A corkscrew's first lever turns on a 2.8 mm pin through a handle head 10.4 mm wide, and stands on a bottle's rim 30 mm from that pin with 320 N, or 480 N once. With the pin as datum, a second lever hinges 34 mm along and 5.8 mm outboard; its ears are 10.3 mm wide, its hinge pin carries 450 N, its toes press outward with 320 N on a flat 2.2 mm outboard of the hinge, and a 0.5 mm spring leg needs a hold 3.5 mm ahead of the hinge and 1.8 mm off centre. A 1.5 mm knife on the main pin, swung open while the lever is folded, stops on the lever's front end, 1 mm ahead of that pin and 8 to 9 mm outboard. The lever also lifts crown caps 29 mm across and 6 mm high, must slide over a wave washer standing proud on the head's far side, and takes pins whose shank steps through a 90° cone to a 2 mm tail; 200,000 a year, used wet.

The hinge pin loads each cheek with 225 N. On the 2 mm tail in 1.2 mm sheet that is 94 MPa of bearing pressure, so thin stainless 420, hardened to 48 HRC, is ample and resists wear and rust.

A progressive die suits the volume: one sheet bent to a U, 10.6 mm inside, with inside radii of 1.8 mm, or 1.5 thicknesses. The web's inner face lies 8 mm from the main pin, which puts it 2.2 mm outboard of the hinge for the toes.

A window in the web, from 9.3 to 23.3 mm, opens the cap recess and leaves the hook in front of it. The ledge is cut across both cheeks at 30 mm.

Near holes are 2.9 mm. Far holes are 2.1 mm and countersunk inside, so the pins' cones seat there. A 0.8 × 0.35 mm chamfer on the far cheek rides over the washer, and a notch holds the spring leg. The sides are knurled 0.18 mm deep for grip.

CAD program (CadQuery, mm):

```python
"""Upper arm."""

import math
import cadquery as cq

RIVET_D, TAIL_D, PLAY = 2.8, 2, 0.1
HOLE_D, TAIL_HOLE_D = RIVET_D + PLAY, TAIL_D + PLAY
LEAD_CHAMFER = (0.8, 0.35)
HEAD_HALF = 5
SHEET, BEND_R, ARM_HALF = 1.2, 1.8, 6.5
INNER_HALF = ARM_HALF - SHEET
KNURL_PITCH, KNURL_ANGLE, KNURL_DEPTH, KNURL_LAND, KNURL_GROOVES = 1.2, 32, 0.18, 0.2, 41
KNURL_BORDER, RIVET_LAND_D, RIVET_RING_D = 0.7, 5.4, 4.6  # left smooth, with a ring coined round the main rivet
UPPER_WEB = -9.2
CHEEK_R = 8
CHEEK_ARC = (63, 172)
HINGE_AT = (34, -5.8)
WEB_FRONT, WEB_FRONT_R, WINDOW, WEB_END = -0.9, 2, (9.3, 23.3), 31.3
UPPER_SIDE = [(-0.8, UPPER_WEB), (8.8, UPPER_WEB, 0.4), (WINDOW[0], -8.3, 0.2), (6, -7.3, 2), (5.9, -1.1, 3.2), (18, -4.7, 14),
              (WINDOW[1], UPPER_WEB + SHEET), (WINDOW[1], UPPER_WEB), (WEB_END, UPPER_WEB), (WEB_END, -8.7), (35.6, -8.9, 1.5), (37.2, -5.2, 1.5),
              (35.8, -2.8, 2), (30, -2.9, 0.8), (30.2, 2.4, 0.6), (16.6, 0.5, 26)]
SPRING_PITCH = 0.55
SPRING_TURNS = 6.42
SPRING_HALF = SPRING_TURNS * SPRING_PITCH / 2
NOTCH_W, UPPER_NOTCH = 1.8, 1  # the spring's leg lies in a notch of the web


def rounded(path, corners):
    """A line through corners, rounded where they have a radius."""
    points = [cq.Vector(c[0], c[1], 0) for c in corners]
    path = path.moveTo(points[0].x, points[0].y)
    for before, at, after, corner in zip(points, points[1:], points[2:], corners[1:]):
        if corner[2:]:
            radius = corner[2]
            back, on = (before - at).normalized(), (after - at).normalized()
            half = back.getAngle(on) / 2
            start = at + back * (radius / math.tan(half))
            middle = at + (back + on).normalized() * (radius / math.sin(half) - radius)
            end = at + on * (radius / math.tan(half))
            path = path.lineTo(start.x, start.y).threePointArc((middle.x, middle.y), (end.x, end.y))
        else:
            path = path.lineTo(at.x, at.y)
    return path.lineTo(points[-1].x, points[-1].y)


def knurl(field):
    """Crossed vee grooves in a field of an arm's near face, and the same on its far face."""
    flank = (KNURL_PITCH - KNURL_LAND) / 2
    vee = [(0, -KNURL_DEPTH), (1.1 * flank, 0.1 * KNURL_DEPTH), (-1.1 * flank, 0.1 * KNURL_DEPTH), (0, -KNURL_DEPTH)]
    vees = cq.Sketch().rarray(KNURL_PITCH, 1, KNURL_GROOVES, 1).polygon(vee).reset()
    grooves = cq.Workplane()
    for angle in (KNURL_ANGLE, -KNURL_ANGLE):
        c, s = math.cos(math.radians(angle)), math.sin(math.radians(angle))
        across = cq.Plane(origin=(0, -ARM_HALF, 0), xDir=(-s, 0, c), normal=(c, 0, s))
        grooves = grooves.union(
            cq.Workplane(across).workplane(offset=-40).placeSketch(vees).extrude(80).intersect(field)
        )
    return grooves.mirror("XZ", union=True)


def upper_side():
    start, middle, end = [
        (CHEEK_R * math.cos(math.radians(a)), CHEEK_R * math.sin(math.radians(a)))
        for a in (CHEEK_ARC[0], CHEEK_ARC[0] + CHEEK_ARC[1] / 2, CHEEK_ARC[0] + CHEEK_ARC[1])
    ]
    return rounded(cq.Workplane("XZ"), [end, *UPPER_SIDE, start]).threePointArc(middle, end).close()


def upper_trough(inset):
    """The outside or inside of the upper arm before its outline is cut: a U, and flat ears behind the web."""
    width = 2 * (ARM_HALF - inset)
    ears = cq.Workplane("XY", origin=(WEB_END, 0, 0)).box(8, width, 21, centered=(False, True, True))
    return (
        cq.Workplane("XY", origin=(-12, 0, UPPER_WEB + inset))
        .box(12 + WEB_END, width, 20 - inset, centered=(False, True, False))
        .edges("|X and <Z")
        .fillet(BEND_R + SHEET - inset)
        .union(ears)
    )


def upper_outside():
    rivet_lands = cq.Workplane("XZ").pushPoints([(0, 0), HINGE_AT]).circle(RIVET_LAND_D / 2).extrude(9)
    field = upper_side().offset2D(-KNURL_BORDER).extrude(9).cut(rivet_lands)
    body = (
        upper_trough(0)
        .intersect(upper_side().extrude(16).translate((0, 8, 0)))
        .cut(knurl(field))
    )
    for y in (-ARM_HALF, ARM_HALF):
        ring = cq.Solid.makeTorus(RIVET_RING_D / 2, KNURL_DEPTH, cq.Vector(0, y, 0), cq.Vector(0, 1, 0))
        body = body.cut(cq.Workplane(obj=ring))
    return body


def upper_inside():
    """The room in the upper arm, with the far cheek's lead-in for the wave washer."""
    lead_in = (
        cq.Workplane("XY")
        .polyline([
            (CHEEK_R - LEAD_CHAMFER[0], INNER_HALF),
            (CHEEK_R + LEAD_CHAMFER[0], INNER_HALF),
            (CHEEK_R + LEAD_CHAMFER[0], INNER_HALF + 2 * LEAD_CHAMFER[1]),
        ])
        .close()
        .revolve(90, (0, 0, 0), (0, -1, 0))
        .rotate((0, 0, 0), (0, -1, 0), CHEEK_ARC[0])
    )
    return upper_trough(SHEET).union(lead_in)


arm = upper_outside().cut(upper_inside())
arm = (
    arm.copyWorkplane(cq.Workplane("XZ", origin=(0, -ARM_HALF, 0)))
    .pushPoints([(0, 0), HINGE_AT])
    .cboreHole(TAIL_HOLE_D, HOLE_D, ARM_HALF)
)
arm = (
    arm.copyWorkplane(cq.Workplane("XZ", origin=(0, INNER_HALF, 0)))
    .pushPoints([(0, 0), HINGE_AT])  # seats for the rivets' shoulders
    .cskHole(TAIL_HOLE_D, RIVET_D, 90, SHEET)
)

# square front of the web, which stops the knife
front = (
    cq.Workplane("XY")
    .center(WEB_FRONT - 5, 0)
    .rect(10, 2 * HEAD_HALF)
    .extrude(-12)
    .edges("|Z")
    .fillet(WEB_FRONT_R)
)
notch = (
    cq.Workplane("XY")
    .center(WEB_END - UPPER_NOTCH + 2.5, -SPRING_HALF)
    .slot2D(5, NOTCH_W)
    .extrude(-12)
)

result = arm.cut(front).cut(notch)
```
